A crop-spraying drone needs a light tray that closes the underside of its electronics bay against mist and rinsing; it carries no flight load, and 300 are made a year on a small tooling budget. With y to the rear and z up from the centre of the frame plate's underside, the plate is an octagon reaching x ±144, y ±164 and 158 mm on the diagonals, and the canopy's rim sits 23 mm up at 155, 175 and 169 mm, while a rubber boot with a neck 50 mm square surrounds each diagonal arm, centred 34 mm up. From boot to boot a sponge strip, 10 mm wide and 2 mm thick, is stuck inside the tray's rim; it stands 17 to 27 mm up, and the canopy squeezes it. Leg sockets touch the plate from x ±85 to ±125, 34 mm wide at y ±75; grommet lips of 25 and 16 mm lie at (102, 0) and (-102, 0); M4 heads of 7.6 mm lie ±29 along and ±9 mm across from points 121 mm out on the diagonals; M3 screws enter at (±127, ±34), (±138, ±34), (±131, ±7), (±21, ±55), (0, -133) and (0, -124).

A shallow tray with no flight load at 300 a year suits vacuum forming: one simple tool, ABS sheet, then routing and paint. The wall is 1.6 mm after forming.

The sides flare outward by 8 degrees, and by 35 degrees near the floor, so the tray lifts off its tool. The rim stops 0.4 mm short of the canopy, so the two edges don't touch. The sponge strip behind them closes the gap.

Each diagonal wall has a 49 mm notch, 1 mm narrower than the boot's neck, which therefore seals by squeeze. Windows of 46 x 37 mm let the leg sockets bear on the metal plate, and 10 mm holes do the same for the M4 heads. Plastic under those joints would creep and loosen them.

The M3 screws do clamp the floor. Each gets an 8 mm spot face, 0.2 mm deep, because a formed surface is not flat enough for a screw head.

The model, in build123d:

```python
"""Lower shell. The frame plate's underside, the brief's z = 0, lies here at z = 426."""

import functools
import itertools
import math
from build123d import *

UP = (Align.CENTER, Align.CENTER, Align.MIN)
DOWN = (Align.CENTER, Align.CENTER, Align.MAX)
CLEAR = {3: 3.4, 4: 4.5, 5: 5.5}
BOTH = (1, -1)
QUARTERS = tuple(itertools.product(BOTH, BOTH))


def sin(angle):
    return math.sin(math.radians(angle))


def cos(angle):
    return math.cos(math.radians(angle))


def tan(angle):
    return math.tan(math.radians(angle))


def turned(point, angle):
    return point[0] * cos(angle) - point[1] * sin(angle), point[0] * sin(angle) + point[1] * cos(angle)


ARM_Z = 460
ARM_ANGLES = (225, 315, 45, 135)  # front left, front right, rear right, rear left
PLATE_Z = 426
CLAMP_R = 121
CLAMP_L = 66
CLAMP_T = 8
CLAMP_RING_X = (CLAMP_L - CLAMP_T) / 2
CLAMP_SCREW_Y = 24
SADDLE_SCREW_Y = 9
BATTERY_GROMMET, PUMP_GROMMET = (102, 0, 20, 15), (-102, 0, 12, 8)  # x, y, hole, bore
BRACKET_Y = 34
BRACKET_SCREWS = (127, 138)
ANGLE_SCREW = (131, 7)
NOSE_SCREWS = (-133, -124)
SHELL_WALL, SHELL_EDGE_R = 1.6, 4  # the wall after forming
BELLY_Z = PLATE_Z - SHELL_WALL
SEAT_D, SEAT_Z = 8, BELLY_Z + 0.2  # spot faces for the screws in the formed floor
HEAD_HOLE = 10  # the saddle screws bear on the plate, through the floor
CHINE_Z = 431
SEAM_Z = 449
SEAM_GAP = 0.4
BODY_X, BODY_Y, BODY_DIAGONAL = 155, 175, 169  # to the side, nose and arm walls at the seam; the tail repeats the nose
LOWER_LEAN = 8
CHINE_LEAN = 35
SEAL_NOTCH = 49
NOTCH_R = 3
LEG_Y = 75
SOCKET_T = 34
SOCKET_LUG_X = 85
BOARD_SCREWS = (21, 55)


def leaning(bearing, reach, z, lean):
    """A wall that faces a bearing, stands at reach at height z and leans in as it rises."""
    return Vector(reach * cos(bearing), reach * sin(bearing), z), Vector(cos(bearing) * cos(lean), sin(bearing) * cos(lean), sin(lean))


def faceted(facets, inset, radius, fore_and_aft=False):
    """A block sliced by facets and their mirror images, lying inset inside them, its edges rounded to radius."""
    planes = {}
    for (point, normal), sx, sy in itertools.product(facets, BOTH, BOTH if fore_and_aft else (1,)):
        p, n = Vector(point.X * sx, point.Y * sy, point.Z), Vector(normal.X * sx, normal.Y * sy, normal.Z)
        planes[tuple(round(v, 4) + 0 for v in (*n, n.dot(p)))] = Plane(p - n * (inset + radius), z_dir=n)
    with BuildPart() as block:
        Box(900, 900, 700, align=UP)
        for plane in planes.values():
            split(bisect_by=plane, keep=Keep.BOTTOM)
        if radius:
            offset(amount=radius, kind=Kind.ARC)
    return block.part


BODY_WALLS = ((0, BODY_X), (-45, BODY_DIAGONAL), (-90, BODY_Y))


@functools.cache
def belly_skin(inset):
    chine_in = (SEAM_Z - CHINE_Z) * tan(LOWER_LEAN)
    walls = [leaning(b, r, SEAM_Z, -LOWER_LEAN) for b, r in BODY_WALLS] + [leaning(b, r - chine_in, CHINE_Z, -CHINE_LEAN) for b, r in BODY_WALLS]
    return faceted([*walls, (Vector(0, 0, BELLY_Z), Vector(0, 0, -1)), (Vector(0, 0, SEAM_Z + 20), Vector(0, 0, 1))], inset, SHELL_EDGE_R - inset, True)


ARM_NOTCHES = [(a, BODY_DIAGONAL, SEAL_NOTCH, ARM_Z - SEAL_NOTCH / 2, ARM_Z + SEAL_NOTCH / 2) for a in ARM_ANGLES]  # bearing, wall, width, low, high
SHELL_SCREWS = ([(sx * x, sy * BRACKET_Y) for sx, sy in QUARTERS for x in BRACKET_SCREWS], [(sx * ANGLE_SCREW[0], sy * ANGLE_SCREW[1]) for sx, sy in QUARTERS], [(0, y) for y in NOSE_SCREWS],
                [(sx * BOARD_SCREWS[0], sy * BOARD_SCREWS[1]) for sx, sy in QUARTERS])  # shell brackets, antenna brackets, nose bracket, standoffs
CLAMP_SCREWS, SADDLE_SCREWS = ([turned((CLAMP_R + sx * CLAMP_RING_X, sy * y), a) for a in ARM_ANGLES for sx, sy in QUARTERS] for y in (CLAMP_SCREW_Y, SADDLE_SCREW_Y))
SOCKET_WINDOW = (SOCKET_LUG_X - 2, SOCKET_LUG_X + 44, SOCKET_T + 3)  # from x, to x, width


def wall_notch(bearing, wall, width, low, high):
    """The room that the router takes out of the wall that faces a bearing."""
    with BuildPart() as notch:
        with BuildSketch(Plane((0, 0, (low + high) / 2), (-sin(bearing), cos(bearing), 0), (cos(bearing), sin(bearing), 0)).offset(wall - 8)):
            RectangleRounded(width, high - low, NOTCH_R)
        extrude(amount=10)
    return notch.part


def shell_windows():
    """For the leg sockets and the grommets."""
    start, end, width = SOCKET_WINDOW
    with BuildSketch() as windows:
        with Locations([(sx * (start + end) / 2, sy * LEG_Y) for sx, sy in QUARTERS]):
            RectangleRounded(end - start, width, 4)
        for x, y, hole, _ in (BATTERY_GROMMET, PUMP_GROMMET):
            with Locations((x, y)):
                Circle(hole / 2 + 4)
    return windows.sketch


with BuildPart() as shell:
    add(belly_skin(0))
    add(belly_skin(SHELL_WALL), mode=Mode.SUBTRACT)
    split(bisect_by=Plane.XY.offset(SEAM_Z - SEAM_GAP), keep=Keep.BOTTOM)
    add([wall_notch(*notch) for notch in ARM_NOTCHES], mode=Mode.SUBTRACT)
    with BuildSketch(Plane.XY.offset(PLATE_Z + 1)):
        add(shell_windows())
        with Locations(sum(SHELL_SCREWS, [])):
            Circle(CLEAR[3] / 2)
        with Locations(SADDLE_SCREWS):
            Circle(HEAD_HOLE / 2)
    extrude(amount=-5, mode=Mode.SUBTRACT)
    with Locations([(x, y, SEAT_Z) for x, y in sum(SHELL_SCREWS, [])]):
        Cylinder(SEAT_D / 2, 2, align=DOWN, mode=Mode.SUBTRACT)

result = shell.part
```
